Cover the electronics under a surgical robot's wrist, and give staff a handle to guide the arm by. Datum: underside of the mounting plate, z down; x back from the pitch axis.

Inside are a block from x −66 to 60, 80 wide and 87 deep; a round board of 72 mm behind it; a 100 × 56 board on its side at y = 46; and their cables. A 34 mm tube leaves forward, its axis at z = 62. The block's underside has M4 threads at x 8 and 40, and M6 screw heads at x −52 and −24 that must stay reachable. A 21 mm hose socket enters from above at x = 112, leaning back 27°. Four 5 mm leads come in at the front, and four of 4 mm along the tube, up to 22.5 mm from its axis.

The cover must come off downwards with the tube in place. Expect 50 N on the handle and daily wiping. Above z = −30 the wrist needs the space behind. 40 a year.

At 40 a year a mould for a shell with a handle, slanted holes and a closed nose wouldn't pay. Printed PA12 takes them all in one piece, and paint gives it a surface that wipes clean.

The shell is 176 mm wide and 120 deep, tapering at both ends. Its end walls and the floor between the tapers are 3.5 mm thick; the slanting walls vary from about 5 mm down to 1.6 at the upper corners where the front taper begins, which PA12 still prints. Its top lies against the mounting plate's underside, open over the block and boards. In front, a 48 mm hole surrounds the tube and the leads along it, and a 35 mm slot runs from the tube's axis up to the top edge. The two leads at the tube's sides reach past the slot, so they are first laid above the tube; then the cover drops, and hangs by the socket's cable and the 5 mm leads until these are unplugged. Left open above the tube, the slot would let wiping fluid run in to the electronics, so a push-in filler closes it from the 48 mm hole up to the mounting plate. It's a strip of closed-cell silicone foam with smooth faces, 70 × 38 × 10 mm, which the slot squeezes by 3 mm. Its top end tucks under the plate, and its lower end is trimmed flush with the front wall and to the hole's round, clear of the leads. It's pulled out before the cover comes off, to let the tube through.

Two bosses take M4 screws into the block. Two 12 mm holes reach the M6 heads without removing the cover. The hose socket has a 21 mm hole, each 5 mm lead one of 7 mm. Two of the leads' holes lie in the slope beside the slot and face up, so fluid could run in past these leads too: each of the two has a rubber grommet of 4.5 mm bore, grooved for a 4 mm wall. It's threaded on the lead before the plug is fitted, and comes out of the hole with the lead.

The handle is a solid bar, 32 × 16 mm, with 26 to 36 mm between it and the shell for fingers. 50 N at its lower end, 43 mm from the neck, gives 2,150/1,278 = 1.7 MPa. The shell's 3.5 mm rear wall works harder: 50 N at the upper end puts 62 N on the neck's upper edge, and if the 32 mm of wall above it took that alone, 62 × 32/98 = 20 MPa, under half of the 45 or so that printed PA12 bears. Hands grip the bar's long edges, which would be sharp if only the profile's four corners were rounded, so they have a radius of 4 mm. The neck ends inside the bar, at x = 168: at 166 its top would stop 0.6 mm short of the bar's slanting face, and leave a slit that no wipe reaches.

The part in CadQuery (millimetres):

```python
"""Head cover. Here z runs up from the pitch axis: the mounting plate's underside, the brief's datum, lies at z = -124. The spine is the 34 mm tube."""

import cadquery as cq

HEAD_TOP = -124
HEAD_AXIS = -186
SPINE_D = 34

CORE_LOW = HEAD_AXIS - 25
SPINE_BOLTS, HEAD_COVER_BOLTS = [(-52, 0), (-24, 0)], [(8, 0), (40, 0)]
HEAD_SECTIONS = ((-118, 30, 26, HEAD_AXIS + 30, HEAD_AXIS - 30), (-80, 88, 52, HEAD_TOP, -244), (92, 88, 52, HEAD_TOP, -232), (136, 46, 30, HEAD_TOP - 8, -222))  # x, half widths, top, bottom
HEAD_HOSE = ((112, 0, HEAD_TOP + 2), (0.5, 0, 1))
HEAD_LEADS = [((-96, 24, -138), (-0.6, 0, 1)), ((-96, -24, -138), (-0.6, 0, 1)), ((-72, -36, -246), (0, 0, -1)), ((-72, 36, -246), (0, 0, -1))]


def rod(d, z0, z1, point, way):
    """A cylinder from z0 to z1 along the given way from the point."""
    return cq.Workplane(cq.Plane(point, (0, 1, 0), way)).workplane(offset=z0).circle(d / 2).extrude(z1 - z0)


def head_form(w):
    """The head's cover, with the corners of its sections shifted inward by w along each axis; a slanting wall comes out thicker or thinner than w."""
    sections = []
    for k, (x, a, b, z1, z0) in enumerate(HEAD_SECTIONS):
        corners = [(w - b, z0 + w), (b - w, z0 + w), (a - w, z1 - w), (w - a, z1 - w)]
        section = (
            cq.Sketch()
            .polygon(corners + corners[:1])
            .vertices("<Y").fillet(16 - w)
            .reset()
            .vertices(">Y").fillet(4)
            .reset()
        )
        sections.append(section.moved(cq.Location(cq.Vector(0, 0, x + w * (k == 0) - w * (k == 3)))))
    return cq.Workplane("YZ").placeSketch(*sections).loft(ruled=True)


# the handle's neck, which ends inside the bar
neck = (
    cq.Workplane("YZ")
    .placeSketch(*[
        cq.Sketch().rect(2 * w, 2 * h).vertices().fillet(8).reset().moved(cq.Location(cq.Vector(0, z, x)))
        for x, w, z, h in ((135, 24, -190, 26), (168, 14, -204, 15))
    ])
    .loft()
)

bar = (
    cq.Workplane("XZ", origin=(0, 16, 0))
    .polyline([(156, -262), (172, -262), (188, -152), (172, -152)])
    .close()
    .extrude(32)
    .edges("|Y").fillet(6)
    .faces("<Y or >Y").edges().fillet(4)  # the long edges, which hands grip
)

cover = head_form(0).union(neck).union(bar).cut(head_form(3.5))
cover = cover.cut(
    cq.Workplane("XY", origin=(7, 0, HEAD_TOP - 8)).rect(158, 144).extrude(8).edges("|Z").fillet(6)
)

# Holes under the seats of socket screws, with room for the heads above them.
bolts = cq.Workplane("XY", origin=(0, 0, CORE_LOW)).pushPoints(HEAD_COVER_BOLTS)
seats = cq.Workplane("XY", origin=(0, 0, CORE_LOW - 4)).pushPoints(HEAD_COVER_BOLTS)
cover = cover.union(bolts.circle(16 / 2).extrude(-24))
cover = cover.cut(bolts.circle(4.5 / 2).extrude(-4, combine=False))
cover = cover.cut(seats.circle(8 / 2).extrude(-30))
cover = cover.cut(cq.Workplane("XY", origin=(0, 0, CORE_LOW)).pushPoints(SPINE_BOLTS).circle(12 / 2).extrude(-40))

cover = cover.cut(rod(SPINE_D + 14, -10, 0, (HEAD_SECTIONS[0][0], 0, HEAD_AXIS), (-1, 0, 0)))
cover = cover.cut(
    cq.Workplane("XY", origin=(HEAD_SECTIONS[0][0], 0, HEAD_AXIS))
    .box(48, SPINE_D + 1, HEAD_TOP - HEAD_AXIS, centered=(False, True, False))
)  # lets the cover drop off the spine; a foam filler closes it
cover = cover.cut(rod(21, -22, 10, *HEAD_HOSE))
for point, way in HEAD_LEADS:
    cover = cover.cut(rod(7, -16, 10, point, way))  # the two in the slope take rubber grommets

result = cover
```
